Wires leave a robot joint through a hole in thin metal or circuit board, and twist as the joint turns. Something has to hold them in the middle of the hole and off its edge.

- The hole is 10 mm across in material 1 mm thick, with a flat 15 mm across around it.
- Two lines pass: a pair of AWG24 power wires and a twisted pair of AWG28 data wires. They should not rub on each other.
- Both have plugs on each end already, and these pass the bare hole one after the other.
- Light pull only, but at every turn of the joint, up to 360° each way.
- A fitter must be able to fit and remove it without tools.
- There are four in each arm, and 1,500 arms a year.

The plugs are the catch: they fit the bare hole but not a small bore, so the guard has to go on after the wires are through. I slit it from the rim to each bore. It is laid round the wires and pushed into the hole.

That needs a soft material which springs back, so it is compression moulded in NBR. The neck is 10 mm across and 1 mm wide, to match hole and sheet. A lip on each side, 12.5 mm across and 1.2 mm thick, holds it in place and still lies on the 15 mm flat. The lips are low enough for the piece to strip off its mould.

The power wires have a bore of 1.8 mm and the data pair one of 1.4 mm. Their centres are 3.2 mm apart, which leaves 1.6 mm of rubber between the two. The slits are 0.4 mm wide and stop at the bores, so the guard stays in one piece.

CAD program (CadQuery, mm):

```python
"""Wire guard."""

import cadquery as cq

RACK_T = 1
GUARD_NECK, GUARD_D, GUARD_LIP, GUARD_SLIT = 10, 12.5, 1.2, 0.4  # the wires' plugs pass the bare hole that the neck then fills
GUARD_BORES = {"Wire guard": 1.8, "Middle wire guard": 2.1, "Wide wire guard": 2.5}  # for the power wires
PAIR_BORE = 1.4
GUARD_APART = 3.2


def make_wire_guard(name="Wire guard"):
    """Slit to both bores: it is laid round the wires once they are through the hole in the sheet, and then pushed into that hole."""
    height = RACK_T + 2 * GUARD_LIP
    guard = (
        cq.Workplane("XY", origin=(0, 0, -GUARD_LIP))
        .circle(GUARD_D / 2)
        .extrude(GUARD_LIP)
        .faces("<Z")
        .edges()
        .chamfer(0.5)
        .faces(">Z")
        .workplane()
        .circle(GUARD_NECK / 2)
        .extrude(RACK_T)
        .faces(">Z")
        .workplane()
        .circle(GUARD_D / 2)
        .extrude(GUARD_LIP)
        .faces(">Z")
        .edges()
        .chamfer(0.5)
    )
    for side, bore in ((-1, GUARD_BORES[name]), (1, PAIR_BORE)):
        y = side * GUARD_APART / 2
        hole = cq.Workplane("XY", origin=(0, y, -GUARD_LIP)).circle(bore / 2).extrude(height)
        slit = cq.Workplane("XY", origin=(0, y + side * GUARD_D / 2, RACK_T / 2)).box(GUARD_SLIT, GUARD_D, height)
        guard = guard.cut(hole).cut(slit)
    return guard


result = make_wire_guard()
```
